Behind a servo motor's stator, this piece carries the rear bearing, the encoder and the connector housing. All depths run rearwards from its front joint. There it meets a spigot 80.97 mm across and 3.5 mm long, four M4 screws on an 88 mm circle from 32.5°, reaching 9.5 mm in, and a flute for a 6 mm dowel at 43.5 mm radius, 237.5°. The stator's 78 mm stack ends at 2 mm. The motor's four mounting bolts, on a 69.6 mm square, need room at the corners for the first 9.5 mm. The bearing (32 × 10 mm, 80 N) starts at 8.5 mm, with 2 mm behind it for a preload spring; a 12 mm shaft runs on through. A wiring ring, 72 mm outside and 44.4 mm inside, reaches 15.7 mm with its soldered wire ends; its 5.2 × 11.5 mm plug passes rearwards at x = 29 mm, and two thin leads at x = −30.5 mm. The connector housing, 77 mm square inside, joins at 22 mm with M4 screws on a 74 mm square and M3 screws at (±37, ∓29) mm. The encoder sits at 24 mm: 38 mm bore, screws 46 mm apart, 2.9 mm peg at 25 mm radius, 120°. The motor's earth lead ends on the same face, in a ring terminal under an M4 screw at 30 mm radius, −30°, reaching 5.9 mm in. Yearly need: 3,000.

At 3,000 a year a die casting in A380 pays, with the seats machined afterwards.

- The front is bored 81 mm, 4 mm deep, for the spigot. A reamed hole holds the dowel.
- A 38 mm boss reaches forward through the wiring ring, with about 3 mm of air all round, and holds the bearing in a 32 mm pocket. The pocket's floor at 20.5 mm leaves the spring its 2 mm.
- The rear wall is 3.5 mm thick, with ribs in front of it that run into the screw bosses. It has a 9 × 16 mm window for the plug and a 9 mm hole for a grommet. A boss gives the earth screw 6 mm of thread.
- The corners are notched for the first 9.5 mm, then fill out into ears that take the connector housing's screws. Pockets in the ears keep the metal even.
- A raised deck, 76.7 mm across its flats, centres and squares up the connector housing. A 37.8 mm register on it centres the encoder.

The model, in CadQuery:

```python
"""End bell."""

import math
import cadquery as cq

LEAD_IN, EDGE_BREAK = 0.5, 0.3
STOCK, CAST_R = 0.5, 1  # machining stock and fillets of the die castings
RIB_DRAFT = 3
MOULDED_PLAY = 0.1
REAM_STOCK = 0.2
M4 = 4
M3 = 3
M25 = 2.5
NOTCH, NOTCH_ROOT_R, NOTCH_EDGE_R = 29.4, 4, 2.6  # the housing in front: axis to the walls of its corner notches, and their radii; this part's walls are at BELL_NOTCH
RUN_OUT = 0.1  # the notches' rounds run out half this far beyond the flats
TIE_CIRCLE = 88
TIE_ANGLE = 32.5
KEY_ANGLE = 90 - TIE_ANGLE  # the free flutes, which clock stator and end bell
SPIGOT_D = 81
SPIGOT_H = 3.5
RIB_T = 2.5
REAR_BEARING = (12, 32, 10, 18.4)  # 6201-2Z/C3
BODY, BODY_R, BELL_L, EAR_STEP, BELL_DRAFT, BELL_NOTCH = 85, 5.5, 22, 9.5, 0.75, 29.2
EAR_SQUARE = 74
BELL_BORE, BELL_CORE_DRAFT = 76.5, 2
BELL_SEAT = SPIGOT_H + 0.5  # takes the housing's spigot, and stays 2 clear of the stack
DECK_D, DECK_FLATS, DECK_H, DECK_T = 79, 76.7, 2, 3.5  # the rear wall, whose flats pilot and clock the connector housing
DECK = BELL_L + DECK_H
REGISTER_D, REGISTER_H, SHAFT_HOLE = 38, 1, 14
BOSS_D, BOSS_FACE, BELL_RIB, SCREW_BOSS_D, BAY_R = 38, 8, 18, 6, 1.5
POCKET_FROM, POCKET_WALL, EAR_T, EAR_BOSS_W, EAR_RIB_W = 20, 2.5, 3, 7.5, 3.5
SCALLOP_D, SCALLOP_ANGLE = 8, 21  # coring that keeps the walls even
TAP_LEADS = {M3: (2.5, 6)}  # diameter and depth of the cored leads
DOWEL_D = 6
DOWEL_TIGHT = 0.02
DOWEL_IN = 10
DOWEL_CIRCLE = 87
CORED_D = 5.4
CORED_L = 10.6
RELIEF_W = 6.5  # opens the cored holes into the spigot's seat, so that no skin is left
WINDOW, WINDOW_AT = (9, 16), 29
GROMMET_R = 30.5
GROMMET_HOLE = 9
EARTH_R, EARTH_ANGLE = 30, -30
CAN_L = 35
CAN_SCREW_L = 30
CAN_SCREW_OFF = 8
CAN_SINK = 11
CAN_TAP_L = CAN_SCREW_L - (CAN_L - CAN_SINK) + 2
CASE_SCREWS = 46
CLOCK_R = 25
CLOCK_ANGLE = 120
CLOCK_HOLE = 3


def polar(radius, angle):
    return radius * math.cos(math.radians(angle)), radius * math.sin(math.radians(angle))


def circle_of(diameter, count, first=0):
    return [polar(diameter / 2, first + k * 360 / count) for k in range(count)]


def square_of(side):
    return [(x * side / 2, y * side / 2) for x, y in ((1, 1), (-1, 1), (-1, -1), (1, -1))]


TIES = circle_of(TIE_CIRCLE, 4, TIE_ANGLE)
DOWEL_AT = polar(DOWEL_CIRCLE / 2, KEY_ANGLE + 180)
GROMMET_AT = (-GROMMET_R, 0)
EARTH_AT = polar(EARTH_R, EARTH_ANGLE)
CAN_SCREWS = [(side * EAR_SQUARE / 2, side * (CAN_SCREW_OFF - EAR_SQUARE / 2)) for side in (1, -1)]
CASE_HOLES = circle_of(CASE_SCREWS, 2, 90)
CLOCK_AT = polar(CLOCK_R, CLOCK_ANGLE)


def turned(*points):
    """A round piece, its half section through (diameter, z) points."""
    return cq.Workplane("XZ").polyline([(d / 2, z) for d, z in points]).close().revolve(360, (0, 0, 0), (0, 1, 0))


def band(outside, z0, z1):
    """A plain disc."""
    return cq.Workplane("XY", origin=(0, 0, z0)).circle(outside / 2).extrude(z1 - z0)


def corners(face):
    """A face's vertices at which the outline kinks."""
    kinks = []
    for v in face.Vertices():
        tangents = [e.tangentAt(t) for e in face.Edges() for t in (0, 1) if (e.positionAt(t) - v.Center()).Length < 1e-4]
        if tangents[0].cross(tangents[1]).Length > 0.01:
            kinks.append(v)
    return kinks


def rounded(sketch, radius):
    """A sketch's faces with their corners rounded."""
    return [face.fillet2D(radius, corners(face)) for face in sketch]


def drafted(faces, z, depth, angle):
    """Level faces at height z drawn out along z, their sides leaning in by the draft angle."""
    return cq.Workplane("XY").newObject(list(faces)).extrude(depth, taper=angle).translate((0, 0, z))


def core_pin(d, z0, z1):
    pin = turned((0, z0), (d, z0), (d - 2 * (z1 - z0) * math.tan(math.radians(RIB_DRAFT)), z1), (0, z1))
    return pin.faces(">Z").edges().fillet(CAST_R / 2)


def each_at(points, tool):
    """A tool at each of the points."""
    return cq.Workplane("XY").pushPoints(points).eachpoint(lambda loc: tool.val().moved(loc))


def notched_square(side, notch):
    """The end bell's outline at the front: a square with a notch for a mounting bolt in each corner."""
    return (
        cq.Sketch()
        .rect(side + RUN_OUT, 2 * notch)
        .rect(2 * notch, side + RUN_OUT)
        .clean()
        .vertices("not (<X or >X or <Y or >Y)")
        .fillet(NOTCH_ROOT_R + NOTCH - notch)
        .reset()
        .vertices("<X or >X or <Y or >Y")
        .fillet(NOTCH_EDGE_R - NOTCH + notch)
        .reset()
    )


def bell_rim(inset):
    """A line so far inside the outline of the end bell's front face."""
    inset += (BELL_L + STOCK) * math.tan(math.radians(BELL_DRAFT))
    return notched_square(BODY - RUN_OUT - 2 * inset, BELL_NOTCH - inset)


back, floor, mouth = BELL_L + STOCK, DECK - DECK_T, -STOCK
register, seat, top = REGISTER_D - 2 * MOULDED_PLAY, REAR_BEARING[1], DECK + REGISTER_H
slope = 2 * math.tan(math.radians(BELL_CORE_DRAFT))
face = BOSS_FACE - STOCK
wall, boss = BELL_BORE - slope * (BELL_RIB - mouth), BOSS_D + slope * (BELL_RIB - face)

# six bays between the ribs, which carry the bosses of the encoder and earth screws
bays = (
    cq.Sketch()
    .circle(wall / 2)
    .circle(boss / 2 + CAST_R, mode="s")
    .push([cq.Location((0, 0, 0), (0, 0, 1), EARTH_ANGLE + k * 120) for k in range(3)])
    .rect(BODY, RIB_T, mode="s")
    .reset()
    .slot(CASE_SCREWS, SCREW_BOSS_D, angle=90, mode="s")
    .push([cq.Location((*polar(wall / 2, EARTH_ANGLE), 0), (0, 0, 1), EARTH_ANGLE)])
    .slot(wall - 2 * EARTH_R, 2 * M4, mode="s")
    .reset()
    .clean()
)
room = turned((0, mouth), (BELL_BORE, mouth), (wall, BELL_RIB), (boss, BELL_RIB), (BOSS_D, face), (0, face)).union(
    drafted(rounded(bays, BAY_R), BELL_RIB, floor - BELL_RIB, RIB_DRAFT).faces(">Z").edges().fillet(BAY_R / 2)
)

# each ear's boss runs into a rib; two of the ribs take the connector housing's M3 screws
pocket_to = BODY / 2 - POCKET_WALL
corner = (
    cq.Sketch()
    .push([((POCKET_FROM + pocket_to) / 2, (POCKET_FROM + pocket_to) / 2)])
    .rect(pocket_to - POCKET_FROM, pocket_to - POCKET_FROM)
    .reset()
    .circle(DECK_D / 2 + 3 * STOCK, mode="s")
    .push([(EAR_SQUARE / 2, EAR_SQUARE / 2)])
    .rect(2 * CAN_SCREW_OFF, EAR_BOSS_W, mode="s")
    .reset()
    .push([(EAR_SQUARE / 2 - CAN_SCREW_OFF - SCREW_BOSS_D / 2 + EAR_RIB_W / 2, 0)])
    .rect(EAR_RIB_W, BODY, mode="s")
    .reset()
    .clean()
)
pocket = drafted(rounded(corner, BAY_R), back, EAR_STEP + EAR_T - back, RIB_DRAFT).faces("<Z").edges().fillet(BAY_R / 2)

scallop = core_pin(SCALLOP_D, mouth, BELL_L - DECK_T)
dowel_lead = core_pin(CORED_D, -STOCK, CORED_L)
lead_d, lead_l = TAP_LEADS[M3]
small_lead = core_pin(lead_d, -STOCK, lead_l).rotate((0, 0, 0), (1, 0, 0), 180).translate((*CAN_SCREWS[0], BELL_L))

# the casting: notched body, and the ears behind the step
ears = cq.Sketch().rect(BODY, BODY).vertices().fillet(BODY_R).reset()
bell = (
    drafted(notched_square(BODY, BELL_NOTCH), back, -back - STOCK, BELL_DRAFT)
    .union(band(2 * BODY, EAR_STEP, back))
    .edges(cq.selectors.BoxSelector((-BODY / 2 - 1, -BODY / 2 - 1, EAR_STEP - 0.1), (BODY / 2 + 1, BODY / 2 + 1, EAR_STEP + 0.1), boundingbox=True))
    .fillet(CAST_R)
    .intersect(drafted(ears, back, mouth - STOCK - back, BELL_DRAFT))
)
# rear wall and encoder register
bell = bell.union(band(DECK_D + 2 * STOCK, back, top + STOCK)).cut(room)
for angle in (0, 90, 180, 270):
    bell = bell.cut(pocket.rotate((0, 0, 0), (0, 0, 1), angle))
    bell = bell.cut(small_lead.rotate((0, 0, 0), (0, 0, 1), angle))
bell = bell.cut(each_at(circle_of(BELL_BORE, 4, SCALLOP_ANGLE) + circle_of(BELL_BORE, 4, -SCALLOP_ANGLE), scallop))
bell = bell.cut(each_at(circle_of(DOWEL_CIRCLE, 4, KEY_ANGLE), dowel_lead))

# front: joint face, and the seats of spigot and bearing
bell = bell.cut(turned(
    (0, BELL_SEAT), (SPIGOT_D, BELL_SEAT), (SPIGOT_D, LEAD_IN), (SPIGOT_D + 2 * LEAD_IN, 0), (2 * BODY, 0), (2 * BODY, -1), (0, -1),
))
bell = bell.cut(turned(
    (0, 0), (BOSS_D + 2, 0), (BOSS_D + 2, BOSS_FACE), (seat + 2 * LEAD_IN, BOSS_FACE), (seat, BOSS_FACE + LEAD_IN),
    (seat, floor), (SHAFT_HOLE, floor), (SHAFT_HOLE, top + 1), (0, top + 1),
))
# rear: joint face, pilot with four flats, encoder face and register
bell = bell.cut(turned(
    (0, top), (register - 2 * EDGE_BREAK, top), (register, top - EDGE_BREAK), (register, DECK),
    (DECK_D - 2 * EDGE_BREAK, DECK), (DECK_D, DECK - EDGE_BREAK), (DECK_D, BELL_L), (2 * BODY, BELL_L), (2 * BODY, top + 1), (0, top + 1),
))
# the broken edge at the seam to the housing
seam = band(2 * BODY, 0, 2 * EDGE_BREAK).cut(drafted(bell_rim(-EDGE_BREAK), 2 * EDGE_BREAK, -2 * EDGE_BREAK, 45))
bell = bell.cut(seam)
bell = bell.cut(
    cq.Workplane("XY", origin=(0, 0, BELL_L)).rect(BODY, BODY).rect(DECK_FLATS, DECK_FLATS).extrude(DECK_H)
)

bell = (
    bell.copyWorkplane(cq.Workplane("XY", origin=(0, 0, DECK)))
    .pushPoints([(WINDOW_AT, 0)])
    .slot2D(WINDOW[1], WINDOW[0], 90)
    .cutBlind(-DECK_T - STOCK)
    .pushPoints([GROMMET_AT])
    .hole(GROMMET_HOLE, DECK_T + STOCK)
    .pushPoints(square_of(EAR_SQUARE) + [EARTH_AT])
    .hole(M4)
    .pushPoints(CASE_HOLES)
    .hole(M25)
    .pushPoints([CLOCK_AT])
    .hole(CLOCK_HOLE)
)
bell = (
    bell.copyWorkplane(cq.Workplane("XY", origin=(0, 0, BELL_L)))
    .pushPoints(CAN_SCREWS)
    .hole(M3, CAN_TAP_L)
)
bell = (
    bell.copyWorkplane(cq.Workplane("XY"))
    .polarArray(SPIGOT_D / 2, KEY_ANGLE, 360, 4)
    .slot2D(DOWEL_CIRCLE - SPIGOT_D + RELIEF_W, RELIEF_W)
    .cutBlind(BELL_SEAT)
    .pushPoints(TIES)
    .circle(M4 / 2)
    .cutBlind(EAR_STEP + 2 * EAR_T)
    .pushPoints([DOWEL_AT])
    .circle((DOWEL_D - REAM_STOCK) / 2)
    .cutBlind(CORED_L)
    .pushPoints([DOWEL_AT])
    .circle((DOWEL_D - DOWEL_TIGHT) / 2)
    .cutBlind(DOWEL_IN)
)

result = bell
```
